This housing holds a robot joint's drive and ties it to the arm's tube, which leaves sideways. The joint's axis is z, the tube's is x, and they cross at the origin.

- **Drive:** slides in from +z. Its 110 mm flange seats at z = 42 on twelve M4 screws on a 102 circle. Behind, it is 94 mm across to z = 17, then 89.5, ending near z = -56.
- **Next link:** turns at z = 69, 116 mm across, on a 104 mm collar. A lip seal 104 x 110 x 4 runs on that collar and is pressed into this housing at z = 63.5 to 67.5. At the joint's zero, the dowel slot under the link's band faces -x.
- **Cover:** 116 mm across, on a plane tilted 16° that crosses the axis at z = -44 and falls toward +x. Four M3 screws at radius 50, parallel to z, in 6.6 mm bosses that reach 1.5 mm past that plane into the housing.
- **Tube:** 100 mm flange face at x = 69. Its 86 mm spigot reaches in 9.5 mm, with eight radial M4 threads 5 mm deep in and a 3 mm dowel standing out 2 mm on the +z side. A 10 mm rubber band covers the screws, on a 98 mm seat.

Wires pass from drive to tube. Moment: 117 N m steady, 150 peak. Twenty a year.

The drive's seat and the tube's port must stay true to each other under load, which calls for one stiff metal piece. Twenty a year is too few for a casting pattern, so I mill it from a 6061 block, then drill and paint it.

The body is 116 mm across, like its neighbours. The 110 mm seat leaves a 3 mm wall. Below it a ledge 10 mm thick gives the M4 screws their thread. Behind the ledge the bore opens to 108 mm, a 4 mm wall, with four ribs only where the cover's screws need metal. Inner corners suit a 20 mm cutter.

The side port is bored 86 mm for the spigot, with a slot for the dowel and eight countersunk holes. Its ring of 98 over 86 mm sees 150,000 / 37,600 = 4 MPa, screw holes aside, so stiffness and screws govern, not strength. An 8 mm fillet blends port and body. A window under the ledge lets the wires through.

A small drilled mark opposite the port, 8 mm from the joint's seam, shows the zero position.

The part in CadQuery (millimetres):

```python
"""Link housing."""

import math
import cadquery as cq

CAP_SLANT = 16
BLEND, CUTTER_R = 8, 10  # where a side port meets its housing; the corners of milled pockets
FIT = 0.04
HOUSING_D = 116
# a seam: radial countersunk screws under a rubber band
PORT_D, SPIGOT, BAND, PORT_SCREWS, PORT_SCREW = 100, 86, 10, 8, 4
SEAM_PIN = (3, 8)
ZERO_MARK = (3, 1, 8)
LARGE_PORT_OUT = 69

# z runs toward the output from the side port's axis
WALL = 4
SEAM = 69
CAP_END, CAP_RIM, CAP_SCREW_R, CAP_BOSS, CAP_SCREWS = 70, 44, 50, 9, 4  # end, rim at the axis, radius of its screws, boss, number of screws
SCREW = (4, 12)  # reducer screws: M, count
MINOR = 3  # M of the cap and board screws
FLANGE = (110, 9, 102)  # reducer: diameter, thickness, bolt circle
BODY = (90, 27.5, 21)  # reducer: diameter, depth behind the seat, output face ahead of it
OUTPUT_WEB = 5
CAN_FLANGE = 3

PITCH = {3: 0.5, 4: 0.7}
CLEAR = {4: 4.5}

r = HOUSING_D / 2
face = SEAM - OUTPUT_WEB + 2  # the reducer's output
seat = face - BODY[2]  # its flange
ledge = seat - CAN_FLANGE  # the housing's, under the can's flange
ledge_bore = BODY[0] + 4.6
ledge_foot = ledge - 2.5 * SCREW[0]
rib_foot = seat - BODY[1] - 5
end = SEAM - 0.5
window_floor = math.floor(math.sqrt((r - WALL) ** 2 - (SPIGOT / 2 - 2) ** 2)) - 1


def polar(radius, angle):
    a = math.radians(angle)
    return (radius * math.cos(a), radius * math.sin(a))


def round_piece(*corners):
    """A round piece along z from its half section (r, z)."""
    return cq.Workplane("XZ").polyline(corners).close().revolve(360, (0, 0), (0, 1))


def drill_tip(radius):
    return radius / math.tan(math.radians(70))


def housing_outside():
    branch = (
        cq.Workplane(cq.Plane((0, 0, 0), (0, 0, -1), (1, 0, 0)))
        .circle(PORT_D / 2)
        .extrude(LARGE_PORT_OUT)
    )
    return (
        cq.Workplane(cq.Plane((0, 0, -CAP_END - 10), (-1, 0, 0), (0, 0, 1)))
        .circle(r)
        .extrude(CAP_END + 9.5 + SEAM)
        .union(branch)
        .edges("not(%LINE or %CIRCLE)")
        .fillet(BLEND)
    )


def motor_room():
    """The bore behind the ledge, with a rib for each of the cap's screws."""
    room, boss, corner = r - WALL, CAP_BOSS / 2 + 0.3, CUTTER_R + 0.5
    # the corner's centre touches both the bore and the rib
    centre, reach = room - corner, boss + corner
    turn = math.acos((centre**2 + CAP_SCREW_R**2 - reach**2) / (2 * centre * CAP_SCREW_R))
    u = CAP_SCREW_R + (centre * math.cos(turn) - CAP_SCREW_R) * boss / reach
    v = centre * math.sin(turn) * boss / reach
    rib_r, rib_turn = math.hypot(u, v), math.degrees(math.atan2(v, u))
    turn = math.degrees(turn)

    step = 360 / CAP_SCREWS
    profile = cq.Workplane("XY", origin=(0, 0, ledge_foot)).moveTo(*polar(room, turn - step / 2))
    for k in range(CAP_SCREWS):
        a = step * (k + 0.5)
        profile = (
            profile.threePointArc(polar(room, a - step / 2), polar(room, a - turn))
            .tangentArcPoint(polar(rib_r, a - rib_turn), relative=False)
            .tangentArcPoint(polar(rib_r, a + rib_turn), relative=False)
            .tangentArcPoint(polar(room, a + turn), relative=False)
        )
    return profile.close().extrude(-120)


def port_window():
    """The cables' way from the side port into the housing, under the ledge; in y and z."""
    radius, top, corner = SPIGOT / 2 - 2, ledge_foot - 1, CUTTER_R + 0.5
    v = top - corner
    u = math.sqrt((radius - corner) ** 2 - v**2)
    k = radius / (radius - corner)
    return (
        cq.Workplane("YZ", origin=(window_floor, 0, 0))
        .moveTo(-u, top)
        .lineTo(u, top)
        .tangentArcPoint((u * k, v * k), relative=False)
        .threePointArc((0, -radius), (-u * k, v * k))
        .tangentArcPoint((-u, top), relative=False)
        .close()
        .extrude(LARGE_PORT_OUT)
    )


def machine_port(body, out, depth):
    """Cuts the band's step, the mouth, the dowel's slot and the screw holes of a port."""
    mouth = SPIGOT / 2
    band_step = (
        cq.Workplane("YZ", origin=(out - BAND, 0, 0))
        .circle(PORT_D / 2 + BLEND + 2)
        .circle(PORT_D / 2 - 1)
        .extrude(BAND)
    )
    opening = (
        cq.Workplane("XY")
        .polyline([(out - depth, 0), (out - depth, mouth), (out - 0.5, mouth), (out, mouth + 0.5), (out, 0)])
        .close()
        .revolve(360, (0, 0), (1, 0))
    )
    # Takes the dowel of the tube's spigot, so that the tube goes in only one way round.
    slot_depth = (BAND + SEAM_PIN[0] + 1) / 2
    pin_slot = cq.Workplane("XY", origin=(out - slot_depth, 0, mouth - 1)).box(
        slot_depth, SEAM_PIN[0] + FIT, (PORT_D - SPIGOT) / 2 + 0.5, centered=(False, True, False)
    )
    body = body.cut(band_step).cut(opening).cut(pin_slot)

    # countersunk holes; rise: how far the round face stands above their mouths
    wall, rise = (PORT_D - 2 - SPIGOT) / 2, 1.1
    hole_r, sink_r = CLEAR[PORT_SCREW] / 2, (2.24 * PORT_SCREW + 0.6) / 2
    hole = round_piece(
        (0, -rise), (sink_r + rise, -rise), (hole_r, sink_r - hole_r), (hole_r, wall + rise), (0, wall + rise)
    ).translate((out - BAND / 2, 0, -(PORT_D / 2 - 1)))
    for k in range(PORT_SCREWS):
        body = body.cut(hole.rotate((0, 0, 0), (1, 0, 0), 360 * (k + 0.5) / PORT_SCREWS))
    return body


def housing_holes(body):
    # reducer screws
    m, count = SCREW
    depth, small = 2 * (m + PITCH[m]), (m - PITCH[m]) / 2
    drilled = depth + 3 * PITCH[m]
    hole = round_piece(
        (0, 0), (m / 2, 0), (m / 2, -depth), (small, -depth), (small, -drilled), (0, -drilled - drill_tip(small))
    ).translate((FLANGE[2] / 2, 0, ledge))
    for k in range(count):
        body = body.cut(hole.rotate((0, 0, 0), (0, 0, 1), 360 * (k + 0.5) / count))

    # The spot faces that the cap's screws go into, and their threads
    depth, small, spot_r = 10, (MINOR - PITCH[MINOR]) / 2, MINOR + 0.5
    drilled = depth + 3 * PITCH[MINOR]
    hole = round_piece(
        (0, 0), (spot_r, 0), (spot_r, 3), (MINOR / 2, 3), (MINOR / 2, depth),
        (small, depth), (small, drilled), (0, drilled + drill_tip(small)),
    )
    for k in range(CAP_SCREWS):
        x, y = polar(CAP_SCREW_R, 360 * (k + 0.5) / CAP_SCREWS)
        z = 1.5 - CAP_RIM - x * math.tan(math.radians(CAP_SLANT))
        body = body.cut(hole.translate((x, y, z - 3)))
    return body


def zero_mark():
    """The zero mark opposite the port."""
    d, depth, behind = ZERO_MARK
    return (
        round_piece((0, 0), (d / 2, 0), (d / 2, depth), (0, depth + drill_tip(d / 2)))
        .rotate((0, 0, 0), (0, 1, 0), 90)
        .translate((-r, 0, SEAM - behind))
    )


def housing():
    slant = math.radians(CAP_SLANT)
    below_cap_plane = (
        cq.Workplane(cq.Plane((0, 0, -CAP_RIM), (0, 1, 0), (math.sin(slant), 0, math.cos(slant))))
        .rect(300, 300)
        .extrude(-100)
    )
    reducer_room = round_piece(
        (0, rib_foot), (ledge_bore / 2, rib_foot), (ledge_bore / 2, ledge), (FLANGE[0] / 2, ledge),
        (FLANGE[0] / 2, end - 0.5), (FLANGE[0] / 2 + 0.5, end), (0, end),
    )
    body = (
        housing_outside()
        .cut(below_cap_plane)
        .cut(reducer_room)
        .cut(motor_room())
        .cut(port_window())
    )
    body = machine_port(body, LARGE_PORT_OUT, LARGE_PORT_OUT - r - 1)
    return housing_holes(body).cut(zero_mark())


result = housing()
```
